Please design the wall that closes the left end, seen from behind, of a bench instrument's case. The case is a folded shell of 1.5 mm mild steel, open at both ends and along most of its underside.

Measured from the back face (y) and the bench (z), the shell's outer corners are (0, 14), (0, 90), (131, 90), (142.05, 56), (222, 43.3) and (215.8, 14) mm. The corner at (142.05, 56) is hollow, with a 1.5 mm radius; the others have 3 mm.

The wall must end flush with the shell, with no visible joint or sharp edge, since people carry the 5 kg instrument by its ends. It must conduct to the shell for earthing and stand wiping with 70% ethanol. It may take up to 3 mm of the case's length. Nothing passes through it. We need 400 a year.

A flush, invisible and conducting joint points to welding, so the wall is of the shell's own mild steel, DC01. Both can then be dressed and powder coated as one piece.

The wall is a flat laser-cut plate without flanges or holes. Its outline repeats the shell's outer section, including the 3 mm corners and the 1.5 mm hollow one, so the weld runs along a matching edge wherever the shell has one.

I choose 2 mm. It stays inside the 3 mm allowed and gives the edge enough depth to be rounded after welding. The outer edge gets a 1.5 mm radius, which removes the seam's sharp corner where hands grip and still leaves 0.5 mm of straight edge beside the shell.

The part in FreeCAD (millimetres):

```python
"""Left wall. Here x runs from the back face (the brief's y), y from the bench (the brief's z), and z from the wall's outer face into the case."""

from math import radians, tan

import FreeCAD as App
import Part
from FreeCAD import Vector

DEPTH = 222
FOOT_H = 12
PLATE_T = 2
SHEET_T, BEND_R, DRESS_R = 1.5, 1.5, 1.5
BOTTOM = FOOT_H + PLATE_T
DECK, DECK_W = BOTTOM + 76, 131
RISER_H, RISER_LEAN, SHELF_SLOPE, NOSE_LEAN = 34, 18, 9, 12
RISER_FOOT = (DECK_W + RISER_H * tan(radians(RISER_LEAN)), DECK - RISER_H)
NOSE = (DEPTH, RISER_FOOT[1] - (DEPTH - RISER_FOOT[0]) * tan(radians(SHELF_SLOPE)))
CHIN = (DEPTH - (NOSE[1] - BOTTOM) * tan(radians(NOSE_LEAN)), BOTTOM)
CASE_CORNERS = [(0, BOTTOM), (0, DECK), (DECK_W, DECK), RISER_FOOT, NOSE, CHIN]


def upright_edges(shape):
    """Upright edges, the one at the riser foot first."""
    foot = Vector(*RISER_FOOT, PLATE_T / 2)
    edges = [e for e in shape.Edges if abs(e.CenterOfMass.z - PLATE_T / 2) < 0.01]
    return sorted(edges, key=lambda e: e.CenterOfMass.distanceToPoint(foot))


points = [Vector(x, y, 0) for x, y in CASE_CORNERS[::-1]]
section = Part.Face(Part.makePolygon(points + points[:1]))

wall = section.extrude(Vector(0, 0, PLATE_T))
wall = wall.makeFillet(BEND_R + SHEET_T, upright_edges(wall)[1:])
wall = wall.makeFillet(BEND_R, upright_edges(wall)[:1])

outside = [e for e in wall.Edges if abs(e.CenterOfMass.z) < 0.01]
wall = wall.makeFillet(DRESS_R, outside)  # the dressed corner seam

result = wall
Part.show(result)
```
